The height of the wrapper's feeler wheel is set by sliding its rod through a steel arm and locking it with a screw. You design the thread for that screw.

The arm is a 40 mm square tube with 3 mm walls and 5 mm outer corner radii. The rod, 24.8 mm across, passes upright through its middle. In one side, level with the rod's axis, there is an 11 mm hole. The screw is an M10 x 25 cap screw, which presses straight on the rod, and its head must not bottom first. Rod and wheel weigh about 35 N, and the wheel gets bumped all day. Operators reset the height often with a hex key, so the thread has to last. One per machine, 300 a year.

A thread cut in the tube itself would have two turns in a 3 mm wall, and would soon strip with frequent resetting. A boss welded over the hole gives the M10 screw 12 mm of thread, more than its own diameter.

From the tube's face to the rod is 7.6 mm, so 17.4 mm of the 25 mm screw stay outside. With a 12 mm boss, 5.4 mm remain under the head when the tip presses on the rod, so the head cannot bottom.

The boss is 24 mm across. The tube's flat is 30 mm wide between its corner radii, so 3 mm are left on each side for the weld. It is turned from 25 mm S235 bar, tapped through, with a 1 mm chamfer on the outer end, and powder coated with the arm.

CAD program (build123d, mm):

```python
"""Clamp boss."""

import math
from build123d import *

def sin(angle):
    return math.sin(math.radians(angle))


def tan(angle):
    return math.tan(math.radians(angle))


BOSS_D = 24
BOSS_L = 12


def outline(*corners):
    """A face through corners (u, v) or (u, v, radius)."""
    ends = []
    for before, corner, after in zip(corners[-1:] + corners, corners, corners[1:] + corners[:1]):
        at = Vector(corner[:2])
        a, b = ((Vector(p[:2]) - at).normalized() for p in (before, after))
        if len(corner) > 2 and corner[2]:
            half, radius = a.get_angle(b) / 2, corner[2]
            ends.append((at + a * (radius / tan(half)), at + (a + b).normalized() * (radius / sin(half) - radius), at + b * (radius / tan(half))))
        else:
            ends.append((at,))
    arcs = [Edge.make_three_point_arc(*e) for e in ends if len(e) == 3]
    lines = [Edge.make_line(a[-1], b[0]) for a, b in zip(ends, ends[1:] + ends[:1]) if (a[-1] - b[0]).length > 1e-6]
    face = Face(Wire(arcs + lines))
    return face if face.normal_at().Z > 0 else -face


def turned(*profile, mode=Mode.ADD):
    """Revolves a half section about z: (diameter, z) or (diameter, z, radius)."""
    revolve(Plane.XZ.location * outline(*[(p[0] / 2, *p[1:]) for p in profile]), Axis.Z, mode=mode)


with BuildPart() as part:
    turned((10, 0), (BOSS_D, 0), (BOSS_D, BOSS_L - 1), (BOSS_D - 2, BOSS_L), (10, BOSS_L))

result = part.part
```
